On a jigsaw, fingers must be kept away from the moving blade clamp while the user still sees the blade. This part closes the front between two struts of the housing and swings up for a blade change.

Datum: the pivot axis, which runs across the saw.

- Pivot: two fixed pegs, 3.8 mm across, standing 1.4 mm out from the struts' outer faces, which are 25 mm apart.
- Struts: front faces 5.5 mm ahead of the axis, from 44 mm below it to 6 mm above, where the housing's underside juts forward over them.
- The clamp moves right behind the plane of those front faces.
- The sole is 62 mm below the axis. Cover the middle of the front to within 13 mm of it.
- The base plate, 1.5 mm thick and open for 21 mm in the middle, tilts 46 degrees each way about a lengthwise line in the sole. The guard stays shut meanwhile.
- Swing up at least 55 degrees and stay at any angle.
- Fitted by hand, without loose fasteners. Wood dust. 100,000 a year.

It has to be clear, tough and springy, so it is polycarbonate, injection moulded as a U-shaped shell in a polished tool.

The side walls are about 1.5 mm thick and the front wall 1.5 to 1.9. The sides have 4 mm holes and spring over the pegs; how far they can spread is to be tried on first mouldings. Spreading pulls the inner corners between front and sides open, and polycarbonate cracks from a sharp notch, so they have a radius of 0.5 mm. Sharp struts would stand in that radius: the housing's designer is asked for a chamfer of 0.7 mm on their outer front edges, over the whole height. At the front the inside is 24.7 mm wide against 25 mm over the struts. That pinch of 0.15 mm a side gives the friction that holds any angle.

The front wall ends 3.5 mm below the pivot axis. At 65 degrees open, its top edge meets the struts' front faces and stops the swing. Its outer corner is then 5.2 mm above the axis, 0.8 mm under the housing.

The foot comes down to 11.5 mm above the sole in the middle. From 8.5 mm either side of the middle its corners rise at about 45 degrees, and the sides start at 17 mm, so the tilted plate passes under the shut guard. The hollow opens rearward with half a degree of draft, so a slide can form it.

CAD program (FreeCAD, mm):

```python
"""Guard, as it sits shut on the saw: X runs rearward from the toe of the base, Y up from the sole, Z across from the middle.
The pivot axis, the brief's datum, is at X = 17, Y = 62."""

import math
import FreeCAD as App
import Part
from FreeCAD import Vector

FAR = 40  # beyond the guard's rear edge
STRUT = [(11.5, 71), (11.5, 18), (14.5, 15.7), (27.8, 15.7), (37, 56), (30, 71)]  # its foot stands clear of the tilting base
STRUT_OUT = 12.5
GUARD_PIVOT, GUARD_T, GUARD_OPEN, PINCH = (17, 62), 1.5, 65, 0.15
GUARD_FOOT = [(8.5, 11.5), (11.8, 15), (11.8, 17), (15, 17)]  # distance from the middle, height above the sole; its corners stand clear of the tilting base
CORNER_R = 0.5  # inner corners, which open as the sides spread over the pegs; a chamfer of 0.7 on the struts makes room for it


def inset(points, by):
    """The counterclockwise polygon with each side moved inward."""
    sides = [(Vector(*b) - Vector(*a)).normalize() for a, b in zip(points, points[1:] + points[:1])]
    out = []
    for i, p in enumerate(points):
        u, v = sides[i - 1], sides[i]
        step = (v - u) * (by / u.cross(v).z)
        out.append((p[0] + step.x, p[1] + step.y))
    return out


def tan(degrees):
    return math.tan(math.radians(degrees))


def outline_wire(points):
    """The closed polygon through the points."""
    return Part.makePolygon(points + points[:1])


def mirrored(shape):
    """The shape on the other side of the middle plane."""
    return shape.mirror(Vector(0, 0, 0), Vector(0, 0, 1))


def slab(points, half, draft=1):
    """An extrusion to both sides of the middle plane, drafted from it."""
    middle = outline_wire([Vector(x, y, 0) for x, y in points])
    end = outline_wire([Vector(x, y, half) for x, y in inset(points, half * tan(draft))])
    one = Part.makeLoft([middle, end], True, True)
    return one.fuse(mirrored(one))


def guard_forms():
    """The guard as its outside and the room for the struts, which its sides pinch."""
    front, (x, z) = STRUT[0][0], GUARD_PIVOT
    nose, brow = front - GUARD_T - 0.4, z - (x - front) * tan(GUARD_OPEN / 2)
    outline = [(front + 0.5, brow), (nose, brow), (nose, GUARD_FOOT[0][1]), (14, GUARD_FOOT[0][1]), (19.5, 19), (19.5, z - 6), (x + 4, z - 2), (x + 4, z + 2), (x + 1.5, z + 4), (x - 1.5, z + 4), (x - 4, z + 1.5)]
    shell = slab(outline, STRUT_OUT - PINCH + GUARD_T, 1.5)
    shell = shell.makeFillet(1.5, [
        e for e in shell.Edges
        if e.Length > 40 and e.CenterOfMass.x < front and abs(e.CenterOfMass.z) > 5
    ])
    foot = Part.Face(
        outline_wire([Vector(-1, h, y) for y, h in [(5, 8), *GUARD_FOOT, (15, 8)]])
    ).extrude(Vector(FAR + 1, 0, 0))
    shell = shell.cut(foot).cut(mirrored(foot))

    inner = STRUT_OUT - PINCH
    outer = inner + (30 - front) * tan(0.5)
    gap = Part.Face(
        outline_wire([Vector(front, 0, -inner), Vector(30, 0, -outer), Vector(30, 0, outer), Vector(front, 0, inner)])
    ).extrude(Vector(0, 80, 0))
    gap = gap.makeFillet(CORNER_R, [
        e for e in gap.Edges
        if e.Length > 40 and e.CenterOfMass.x < front + 0.01
    ])
    return shell, gap


shell, gap = guard_forms()
pivot = Part.makeCylinder(4 / 2, 40, Vector(*GUARD_PIVOT, -20))
guard = shell.cut(gap).cut(pivot)

result = guard
Part.show(result)
```
